Close the rear of a track motor's dry housing on a crawler that works in salt water to 100 m, with 1 MPa outside, and let the motor's lead out. Measured from the housing's end face, its 125 mm body has a 113 mm bore that is widened to 115.5 mm for the first 13.5 mm and tapers back by 16 mm; four M5 countersunk screws enter radially 9 mm in, the motor ends 28 mm in, and a 60 mm brake with its encoder reaches 10 mm out, with leads coiled round them to 77 mm across; the motor's lead socket stands 15 mm out of the motor's end and reaches 40.6 mm from the axis. An angled connector (18 mm bore, two M4 screws 32 mm apart) and an M16 vacuum test plug sit on opposite sides, each 29 mm off the axis, and 40 caps are needed a year.

The cap must seal at 1 MPa and leave room for coiled leads. I turn it from 6061-T6 and hard anodise it. Water presses it onto the housing with 1 MPa × π/4 × 113² = 10 kN, so the four screws only hold it in air.

The 26 mm spigot stops 2 mm short of the motor. Its O-ring groove lies 20 mm in, past the screws and the widened mouth, so the ring never scrapes a screw hole. An 84 mm cup, 50 mm deep, takes brake, encoder and leads, and clears the motor's socket by 1.4 mm.

The floor is 14 mm thick, so the connector's M4 holes end about 4 mm short of the dry side. The radial M5 holes are blind too, with about 3 mm of wall left to the cup.

CAD program (FreeCAD, mm):

```python
"""End cap."""

import FreeCAD as App
import Part
from FreeCAD import Vector
from math import cos, radians, sin

SPIGOT_SCREW, RELIEF_L, SPIGOT_RING, SPIGOT_L, RELIEF = 9, 13.5, 20, 26, 1.25
SPIGOT_PLAY = 0.1  # a side; hard anodising takes half of it
ELBOW_BORE = 18
ELBOW_SCREW = 16
HOUSING_D = 125
HOUSING_BORE = 113
HOUSING_V = (-230, 2)
CAP_FACE_V = -268
CAP_WALL = 14
CAP_ROOM_R = 42
CAP_PORT_R = 29
PITCH = {3: 0.5, 4: 0.7, 5: 0.8, 6: 1, 8: 1.25, 10: 1.5, 12: 1.5, 16: 1.5}
Y, Z = Vector(0, 1, 0), Vector(0, 0, 1)


def circle_of(pcd, count, start=0):
    return [(pcd / 2 * cos(radians(start + 360 * k / count)), pcd / 2 * sin(radians(start + 360 * k / count))) for k in range(count)]


def broken(corners):
    """A polygon's points; a third number chamfers that corner."""
    points = []
    for k, corner in enumerate(corners):
        here = Vector(corner[0], 0, corner[1])
        if len(corner) > 2:
            for j in (k - 1, k + 1):
                near = corners[j % len(corners)]
                way = (Vector(near[0], 0, near[1]) - here).normalize()
                points.append(here + way * corner[2])
        else:
            points.append(here)
    return points


def turn(*corners):
    """Revolves (radius, z, chamfer) corners about z."""
    points = broken(corners)
    profile = Part.Face(Part.makePolygon(points + points[:1]))
    return profile.revolve(Vector(0, 0, 0), Z, 360)


def hole(at, d, depth, way):
    """Cutter for a plain hole; way points out of the metal."""
    return Part.makeCylinder(d / 2, depth + 1, at + way, -way)


def tapped(at, m, depth, way):
    """Blind thread, with its core hole three pitches deeper."""
    core, end = round(m - PITCH[m], 1) / 2, depth + 3 * PITCH[m]
    thread = hole(at, m, depth, way)
    drill = Part.makeCylinder(core, end, at, -way)
    tip = Part.makeCone(core, 0, 0.6 * core, at - way * end, -way)
    return thread.multiFuse([drill, tip]).removeSplitter()


def from_lip(corners, lip, way):
    return [(c[0], lip + way * c[1], *c[2:]) for c in corners]


def cap_pilot(bore):
    return bore / 2 + RELIEF - SPIGOT_PLAY


def cap_spigot(bore, lip, way, cord):
    """Corners of a cap's spigot from the lip to its tip; a 3 mm O-ring has 23% squeeze."""
    r, root, half, step = bore / 2 - SPIGOT_PLAY, bore / 2 - round(0.78 * cord, 1), round(0.68 * cord, 1), RELIEF_L - 0.5
    groove = [(r, SPIGOT_RING - half), (root, SPIGOT_RING - half), (root, SPIGOT_RING + half), (r, SPIGOT_RING + half)]
    return from_lip([(cap_pilot(bore), 0), (cap_pilot(bore), step), (r, step + 2 * RELIEF), *groove, (r, SPIGOT_L, 1)], lip, way)


def elbow_port(at, way, across, wall):
    """A plain bore between two threads, which set the direction of the connector's elbow."""
    return [hole(at, ELBOW_BORE, wall, way)] + [tapped(at + across * (s * ELBOW_SCREW), 4, 7, way) for s in (-1, 1)]


CAP_SCREW_V = HOUSING_V[0] + SPIGOT_SCREW


def radial(count, r, z, start=0):
    return [Vector(x, y, z) for x, y in circle_of(2 * r, count, start)]


def make_end_cap():
    """Its cup holds brake, encoder and the leads' service loops. z runs into the housing, whose end face lies at z = -230."""
    lip, floor = HOUSING_V[0], CAP_FACE_V + CAP_WALL
    cap = turn((0, CAP_FACE_V), (HOUSING_D / 2, CAP_FACE_V, 1.5), (HOUSING_D / 2, lip), *cap_spigot(HOUSING_BORE, lip, 1, 3), (CAP_ROOM_R, lip + SPIGOT_L, 1), (CAP_ROOM_R, floor), (0, floor))
    tools = elbow_port(Vector(-CAP_PORT_R, 0, CAP_FACE_V), -Z, Y, CAP_WALL)
    tools.append(hole(Vector(CAP_PORT_R, 0, CAP_FACE_V), 16, CAP_WALL, -Z))
    for p in radial(4, cap_pilot(HOUSING_BORE), CAP_SCREW_V, 45):
        tools.append(tapped(p, 5, 9, Vector(p.x, p.y, 0).normalize()))
    return cap.cut(tools)


result = make_end_cap()
Part.show(result)
```
